Design the holder for a belt idler that lies in a slide's base and moves to tension the belt. The datum is the middle of the idler's axis. The idler is 27.5 mm across, 26.4 wide over its flanges, and turns on a 29 mm long sleeve over a 6 × 40 pin. It sits in a channel 45 wide whose floor is 11 below the axis, with a pocket under the idler for the belt's lower run. The 22 mm belt leaves forwards and pulls with up to 1170 N. An end plate stands 23 behind. Two M4 screws through it, at ±18.4 and axis height, reach to 10.5 behind the axis and draw the holder back. It needs 3 mm of take-up and 2 of slack. M3 threads in the floor, 15 ahead at ±18.4, lock it. In a crash the carriage comes within 14 ahead, its underside 5 above the axis. 800 a year.

Pull, pin and draw screws all lie at axis height, so almost nothing tips the holder. I mill it from 6061-T6 as two cheeks, 7.65 mm thick and centred on the screws, joined by a 4 mm web behind. Each cheek takes 585 N over (20 − 6) × 7.65 mm² at the pin, about 5.5 MPa, or 7 MPa in the cheek that the pin's set screw pierces.

The gap is 29.1 mm, 0.1 over the sleeve, and has no floor, so idler and lower run hang through. The web clears the idler by 1.25 mm in the middle and by 0.46 mm in the gap's rounded corners. Outside it is 44.4 wide, which lets the channel guide it.

The draw threads are 12 deep, since 3 mm of take-up drives the screws 11.5 in. At the front the cheeks drop to feet 5 mm high, and the carriage can pass over them. Slots there, 5 mm between centres, give the 3 and 2 mm of movement. A set screw from above holds the pin.

The model, in build123d:

```python
"""Idler fork, about the middle of the idler's axis: x runs forwards with the belt, z up.

REAR is the slide's rear side, across the belt. FLOOR_Z and IDLER_Z count from the base's underside.
"""

import math
from build123d import *

LEFT = (-1, 0, 0)
REAR = (0, 1, 0)
SIDES = (-1, 1)
PITCH = {2.5: 0.45, 3: 0.5, 4: 0.7, 5: 0.8}
CLEAR = {2.5: 2.9, 3: 3.4, 4: 4.5, 5: 5.5}
LEAD_IN = 0.3  # at the mouths of tapped holes
SEAT_LEAD_IN = 0.5  # on the outer lower edges, the gap's rim and the mouth of the pin's bore
DRILL_POINT = 140
FLOOR_Z, CHANNEL_Y = 5, 22.5  # belt channel
IDLER_Z = 16
SLEEVE_L = 29
SLEEVE_PLAY = 0.1
CHEEK_Y = (SLEEVE_L + SLEEVE_PLAY) / 2
PIN_D = 6
FORK_BACK, FORK_WEB_END, FORK_NOSE, FORK_TOE, FORK_R = -19, -15, 8, 24, 3.3
FORK_Y, FORK_BOTTOM, FORK_TOP, FORK_FOOT_H = CHANNEL_Y - 0.3, FLOOR_Z - IDLER_Z, 9, 5
FORK_SLOT = (13, 18)
DRAW_Y, DRAW_THREAD = 18.4, 12  # two screws tension and track the belt; two lock screws then clamp the fork's feet


def facing(way, points):
    """Places at the points, with z along the way."""
    return [Plane(point, z_dir=way).location for point in points]


def rounded_box(u0, u1, v0, v1, radius=0):
    return [(u0, v0, radius), (u1, v0, radius), (u1, v1, radius), (u0, v1, radius)]


def outline(corners):
    """A face through corners (u, v) or (u, v, radius), counter-clockwise."""
    with BuildSketch() as sketch:
        Polygon(*[corner[:2] for corner in corners], align=None)
        for radius in {corner[2] for corner in corners if len(corner) > 2} - {0}:
            rounded = [(u, v, 0) for u, v, *r in corners if r == [radius]]
            fillet([sketch.vertices().sort_by_distance(point)[0] for point in rounded], radius)
    return sketch.sketch


def turned(profile):
    """A solid of revolution about z through (diameter, z)."""
    with BuildPart() as solid:
        with BuildSketch(Plane.XZ):
            Polygon(*[(d / 2, z) for d, z in profile], align=None)
        revolve(axis=Axis.Z)
    return solid.part


def tap_drill(d):
    return round(d - PITCH[d], 2)


def drill_point(d):
    return d / 2 / math.tan(math.radians(DRILL_POINT / 2))


def mouth(d, lead_in):
    return [(0, 0), (d + 2 * lead_in, 0), (d, -lead_in)] if lead_in else [(0, 0), (d, 0)]


def blind_hole(d, depth, pilot, drilled):
    return turned([*mouth(d, LEAD_IN), (d, -depth), (pilot, -depth), (pilot, -drilled), (0, -drilled - drill_point(pilot))])


def tapped_hole(d, depth):
    add(blind_hole(d, depth, tap_drill(d), depth + 3 * PITCH[d]), mode=Mode.SUBTRACT)


def plain_hole(d, depth, lead_in=0):
    add(turned([*mouth(d, lead_in), (d, -depth), (0, -depth)]), mode=Mode.SUBTRACT)


def pocket(plane, corners, depth, lead_in=0):
    """Sunk into the face on which the plane lies, against the plane's z."""
    extrude(plane * outline(corners), -depth, mode=Mode.SUBTRACT)
    if lead_in:
        with BuildSketch(plane) as rim:
            add(outline(corners))
            offset(amount=lead_in)
        extrude(rim.sketch, -lead_in, taper=45, mode=Mode.SUBTRACT)


FORK_FOOT_Z = FORK_BOTTOM + FORK_FOOT_H
FORK_CHEEK = [(FORK_BACK, FORK_BOTTOM), (FORK_TOE, FORK_BOTTOM), (FORK_TOE, FORK_FOOT_Z), (FORK_NOSE, FORK_FOOT_Z), (FORK_NOSE, FORK_TOP), (FORK_BACK, FORK_TOP)]
FORK_GAP = rounded_box(FORK_WEB_END, FORK_TOE + 2 * FORK_R, -CHEEK_Y, CHEEK_Y, FORK_R)
FORK_SLOTS = [(sum(FORK_SLOT) / 2, s * DRAW_Y) for s in SIDES]

with BuildPart() as fork:
    extrude(Plane.XZ * outline(FORK_CHEEK), FORK_Y, both=True)
    chamfer(fork.edges().filter_by(Axis.X).group_by(Axis.Z)[0], SEAT_LEAD_IN)
    pocket(Plane.XY.offset(FORK_TOP), FORK_GAP, FORK_TOP - FORK_BOTTOM, SEAT_LEAD_IN)
    with BuildSketch(Plane.XY.offset(FORK_FOOT_Z)):
        with Locations(*FORK_SLOTS):
            SlotCenterToCenter(FORK_SLOT[1] - FORK_SLOT[0], CLEAR[3])
    extrude(amount=-FORK_FOOT_H, mode=Mode.SUBTRACT)
    with Locations(*facing(REAR, [(0, FORK_Y, 0)])):
        plain_hole(PIN_D, 2 * FORK_Y, SEAT_LEAD_IN)
    with Locations((0, DRAW_Y, FORK_TOP)):
        plain_hole(4, FORK_TOP, LEAD_IN)  # M4 set screw on the pin
    with Locations(*facing(LEFT, [(FORK_BACK, s * DRAW_Y, 0) for s in SIDES])):
        tapped_hole(4, DRAW_THREAD)

result = fork.part
```
